- Passes torque from a 10 mm stainless shaft to a plastic propeller, which is pushed on from the front and drawn up by an M8 nut.
- Datum: the axis of a 3.02 mm cross hole in the shaft, forward positive. A 3 × 24 mm pin goes through it.
- A fixed seal housing ends at −6 mm. The part turns with the shaft and must not touch it.
- The propeller's hub is open to 29 mm diameter behind the part. A pocket for the part can be printed in the hub, with 0.3 mm play a side.
- Torque: 3.2 N m steady, 5.5 N m peak, both ways. The nut presses the hub on the part with about 1.6 kN.
- Under water, at times salted. It must come off by hand to reach the seals.
- 20 a year.

On a bare 3 mm pin, 7 mm proud at each side, the nut's pull would press the plastic with 1600 / 42 = 38 MPa, and it would creep. So the dog gives it a broad face, and flats for the torque. It is turned from 316 to 24 mm diameter, the pin's length, and milled to 18 mm across flats. The pin lies along the round sides, so the hub's pocket shuts it in.

Each flat is 15.9 mm long and 8 deep. With 0.3 mm play a side, the dog turns 2.2° in the pocket before the flats bear, and then only their ends do. At 5.5 N m the nylon yields there, at about 40 MPa, until a strip 5500 / (2 × 7.3 × 8 × 40) = 1.2 mm wide on each flat carries the load. That is a dent of 0.05 mm, which the pocket stands. The steady 3.2 N m then presses the strip with 23 MPa.

The front face bears the nut's pull: 1.6 kN on about 280 mm² is 6 MPa.

With 8 mm of length, centred on the pin, the back face stays 2 mm off the seal housing. The bore is 10.02 mm, and the pin's hole 3.02. Both are slip fits, so with the propeller off, pin and dog come away by hand; the pin lies flush, and is pushed out with a thin rod.

CAD program (build123d, mm):

```python
"""Drive dog. Z runs forward along the shaft's axis, and the pin's axis lies at z = 79."""

import math
from build123d import *

bearing_bore = 10
shaft_d = bearing_bore
pin_hole_d = 3.02
drive_pin_s = 79
drive_d = 24
drive_flats = 18
drive_l = 8
DOWN = (Align.CENTER, Align.CENTER, Align.MAX)
UP = (Align.CENTER, Align.CENTER, Align.MIN)


def steps(start, *rows, edge=0.3, inside=False):
    """The (r, z) outline of a stepped shaft or bore; a row is (diameter, z of its end). Outer corners are chamfered."""
    out, sign = [], -1 if inside else 1
    for k, (d, end) in enumerate(rows):
        r = d / 2
        first = k == 0 or sign * (d - rows[k - 1][0]) > 2 * edge + 0.1
        last = k == len(rows) - 1 or sign * (d - rows[k + 1][0]) > 2 * edge + 0.1
        out += [(r - sign * edge, start), (r, start + edge)] if first else [(r, start)]
        out += [(r, end - edge), (r - sign * edge, end)] if last else [(r, end)]
        start = end
    return out


def half_section(outside, inside=None):
    """The sketch to revolve about Z. Both outlines rise in z; (r, z, radius) is reached along an arc."""
    inside = inside or [(0, outside[0][1]), (0, outside[-1][1])]
    with BuildSketch(Plane.XZ) as sketch:
        with BuildLine():
            for outline in (outside, inside, [inside[0], outside[0]], [inside[-1][:2], outside[-1][:2]]):
                for a, b in zip(outline, outline[1:]):
                    if len(b) == 3:
                        RadiusArc(a[:2], b[:2], b[2])
                    elif math.dist(a[:2], b) > 1e-6:
                        Line(a[:2], b)
        make_face()
    return sketch.sketch


def bore(d, depth):
    Cylinder(d / 2, depth, align=DOWN, mode=Mode.SUBTRACT)


def across_flats(width, z0, z1, reach=30):
    """Cuts two flats, square to Y."""
    with Locations((0, (width + reach) / 2, z0), (0, -(width + reach) / 2, z0)):
        Box(2 * reach, reach, z1 - z0, align=UP, mode=Mode.SUBTRACT)


def radial(angle, r, z):
    """On the side of a round piece, with Z pointing outward."""
    return Rot(0, 0, angle) * Pos(r, 0, z) * Rot(0, 90, 0)


drive_back, drive_front, drive_bore = drive_pin_s - drive_l / 2, drive_pin_s + drive_l / 2, shaft_d + 0.02
drive_outside = steps(drive_back, (drive_d, drive_front), edge=0.5)
drive_inside = steps(drive_back, (drive_bore, drive_front), inside=True)

with BuildPart() as dog:
    revolve(half_section(drive_outside, drive_inside), Axis.Z)
    across_flats(drive_flats, drive_back, drive_front)
    with Locations(radial(0, drive_d / 2, drive_pin_s)):
        bore(pin_hole_d, drive_d)

result = dog.part
```
